- The rear frame of a robot's connector box: it closes the box's shell and takes a removable lid.
- Datum: the centre of the box's end, seen from behind; y to the right, z up.
- Shell: 1.5 mm sheet, 326 × 149 mm outside, upper corners of 3 mm and lower ones square, joined for good to this frame's front.
- Lid: same size, all four corners of 3 mm, over a flat rubber gasket. Eight M4 screws hold it at (±156, ±40.5) and (±70, ±67.5), with no access to nuts behind once it is shut.
- Through the frame a fitter reaches two connectors, each 43 wide and 113 high, centred at (−108, 2.5) and (−36, 2.5).
- The lid passes on a hand's pull from the cables.
- Splash and dust, IP54.
- 400 frames a year.

With no access to nuts, the frame itself must hold the lid's threads. Plate of 5 mm gives M4 about seven turns (5 / 0.7), so I use S235 in that thickness, laser-cut and tapped in a jig.

The outline repeats the lid's 326 × 149 mm with 3 mm corners. The shell's square lower corners stand 1.2 mm past it, and the weld fills that step. A border 13 mm wide all round leaves a window of 300 × 123 mm. The connectors reach from z = −54 to 59, and the window runs to ±61.5, so both can be reached over their full height. The screws stand 7 mm from the outer edge and 6 mm from the window, near the middle of the gasket's land.

The piece is welded to the shell and then powder-coated. The gasket's face stays free of weld, because the seams lie on the other side.

CAD program (OpenSCAD, mm):

```openscad
// Box back, drawn where it sits on the robot: x points backward, out of the box,
// and the plate lies from x = 476.4 to 481.4, where the lid's gasket rests.
// The brief's datum is at y = 0, z = 80.5.

$fn = 96;

SHEET = 1.5;
BEND_R = 1.5;
FRAME = 3;
PLATE = 5;  // takes threads
FLAT_SEAL = 1.6;
BOX_SPAN = [-163, 163, 6, 155];  // y from, to; z from, to
BOX_END = 486;
BOX_X = BOX_END - FRAME - FLAT_SEAL - PLATE;
WINDOW_EDGE = 13;
WINDOW_R = 4;
LID_TAP_D = 4;
LID_TAPS = concat(
    [for (y = [-156, 156], z = [40, 121]) [y, z]],
    [for (y = [-70, 70], z = [13, 148]) [y, z]]
);

function shrunk(span, by) = [span[0] + by, span[1] - by, span[2] + by, span[3] - by];

// A rectangle over span, with corners of radius r.
module oblong(span, r) {
    offset(r)
        translate([span[0] + r, span[2] + r])
            square([span[1] - span[0] - 2 * r, span[3] - span[2] - 2 * r]);
}

module box_back_profile() {
    difference() {
        oblong(BOX_SPAN, BEND_R + SHEET);
        oblong(shrunk(BOX_SPAN, WINDOW_EDGE), WINDOW_R);
        for (spot = LID_TAPS)
            translate(spot) circle(d = LID_TAP_D);
    }
}

translate([BOX_X, 0, 0])
    rotate([90, 0, 90])
        linear_extrude(PLATE)
            box_back_profile();
```
